Cables enter a 12 kg control box from below, so it has to stand clear of its tray. Two supports, one near each end, do this: 2,000 a year.

Datum is the underside of the box's floor, with depth measured from the box's back. For each support the floor has two 11 mm holes, at depths 20 and 178 mm. The floor is 1.5 mm thick. A large washer (2.5 mm) and an M10 nut (8.4 mm) fit above and below it; above, keep within 20 mm.

Plugs and cable bends need at least 100 mm under the box. On the flat tray, two saddle clips for 10 mm round stock hold each support, at depths 48 and 150 mm; each clip is 12 mm wide.

Besides the weight, allow for a 100 N sideways push on the box. Indoors.

Clips and nuts both suit 10 mm rod, so one rod of S235, bent to a U, makes two legs and the foot between them. A welded frame would need more pieces for the same job.

The uprights stand 158 mm apart, to match the holes. The rod's underside lies 115 mm below the box, which gives the plugs 15 mm more than they need. Above the datum the ends rise 15 mm: floor, washer and nut take 12.4 mm.

Both bends have a 20 mm radius on the rod's middle. The foot is then straight from 40 to 158 mm, and both clips sit on straight rod.

A 100 N push puts 25 N on each upright. At the floor, over a 110 mm lever, that is 2.75 Nm. On the M10 thread's 8.2 mm core it makes 51 MPa, well within mild steel.

The model, in build123d:

```python
"""Box leg."""

from build123d import *

BEAM_TOP = 149
TRAY_THICK = 2
BOX_Z = 266
LEG_D = 10
LEG_X = (20, 178)
LEG_BEND = 20
LEG_Z = BEAM_TOP + TRAY_THICK + LEG_D / 2 - BOX_Z
LEG_TOP = 15

with BuildPart() as leg:
    with BuildLine(Plane.XZ):
        FilletPolyline((LEG_X[0], LEG_TOP), (LEG_X[0], LEG_Z), (LEG_X[1], LEG_Z), (LEG_X[1], LEG_TOP), radius=LEG_BEND)
    with BuildSketch(Plane.XY.offset(LEG_TOP)), Locations((LEG_X[0], 0)):
        Circle(LEG_D / 2)
    sweep()

result = leg.part
```
